- Stands on a ski's tip. A plastic clip either turns on it or hooks round it.
- Datum: deck z = 0; running face at z = -5.15.
- Ski: 6.1 mm hole, countersunk from below.
- On the deck: a washer, 6 x 12, 1 mm thick.
- Screw from below: M4 x 8 countersunk, 90°, head 8.96 across, sunk 0.1 mm into the running face. It must clamp the ski.
- Clip: slot 7.2 x 7.6 for the post, roof from z = 4.6 to 7.45; it must not lift off. An O-ring, 7 inside, lies under the roof.
- The clip is fitted first and the post put through it from above. The post must be held while the screw is tightened.
- Load: 150 N sideways at z = 6.1.
- Gloves, snow, -30 to 40 °C.
- Four in each board: 6,000 a year.

A stepped round pin does all of this, and its steps suit cold heading. I use stainless 304, headed with its socket and bore, then tapped and tumbled.

From the top: a head 9.5 mm wide and 2.5 mm high, with a rounded crown, keeps the clip down. The 7 mm neck runs from z = 1 to 7.6, which leaves 0.15 mm over the clip. Its shoulder stands on the washer. A 5.9 mm spigot locates it in the ski.

The spigot ends at z = -2.45, and its countersunk mouth stays 0.5 mm above the screw's cone. Tightening therefore squeezes the ski between screw and washer, and not screw against post.

If the spigot alone took the side load at deck level, it would see 150 × 6.1 / 15.9 = 58 MPa, with its M4 bore allowed for. A 3 mm hex socket in the head takes the holding key.

The model, in OpenSCAD:

```openscad
// Post.

$fn = 96;
eps = 0.01;

BASE_T = 1.2;
GLASS_T = 0.5;
SPACER_T = 2;
TOP_T = 0.4;
RUBBER_T = 0.2;
FLANGE_T = 0.5;
TIE_T = 0.35;
LOWER_T = FLANGE_T + RUBBER_T;
TIE_Z = BASE_T + LOWER_T;
CORE_Z = TIE_Z + TIE_T;
THIN_Z = CORE_Z + SPACER_T;
TIP_T = THIN_Z + GLASS_T + TOP_T;
THREAD_RUNOUT = 1.5;
POST_HEAD = 9.5;
POST_HEAD_T = 2.5;
POST_CROWN = 1.8;
POST_KEY = 3;
POST_KEY_DEPTH = 1.5;
POST_NECK = 7;
POST_H = 7.6;
SPIGOT_D = 5.9;
POST_WASHER_T = 1;
// an ISO 10642 screw, sunk in the base, clamps the ski under the washer
POST_THREAD = 4;
POST_PITCH = 0.7;
POST_BORE = 8.2;
SUNK_HEAD = 8.96;
SUNK = 0.1;
// it ends this far above the running face, and this far short of the screw's head
SPIGOT_END = 2.7;
SPIGOT_GAP = 0.5;
SPIGOT_Z = SPIGOT_END - TIP_T;
SPIGOT_MOUTH = SUNK_HEAD - 2 * (SPIGOT_END - SPIGOT_GAP - SUNK);

module key() {
    translate([0, 0, POST_H + POST_HEAD_T - POST_KEY_DEPTH])
        cylinder(h = POST_KEY_DEPTH + eps, d = POST_KEY / cos(30), $fn = 6);
}

module body() {
    crown = [
        for (i = [0 : $fn / 4])
            let (a = i * 360 / $fn)
            [POST_HEAD / 2 - POST_CROWN + POST_CROWN * cos(a),
             POST_H + POST_HEAD_T - POST_CROWN + POST_CROWN * sin(a)]
    ];
    rotate_extrude()
        polygon(concat(
            [
                [0, SPIGOT_Z],
                [SPIGOT_D / 2, SPIGOT_Z],
                [SPIGOT_D / 2, POST_WASHER_T],
                [POST_NECK / 2, POST_WASHER_T],
                [POST_NECK / 2, POST_H],
                [POST_HEAD / 2, POST_H]
            ],
            crown,
            [[0, POST_H + POST_HEAD_T]]
        ));
}

module bore() {
    translate([0, 0, SPIGOT_Z - eps]) {
        // 90 degree countersink
        cylinder(h = SPIGOT_MOUTH / 2 + eps, r1 = SPIGOT_MOUTH / 2 + eps, r2 = 0);
        cylinder(h = POST_BORE - THREAD_RUNOUT * POST_PITCH + eps, d = POST_THREAD);
        cylinder(h = POST_BORE + eps, d = POST_THREAD - POST_PITCH);
    }
}

module post() {
    difference() {
        body();
        key();
        bore();
    }
}

post();
```
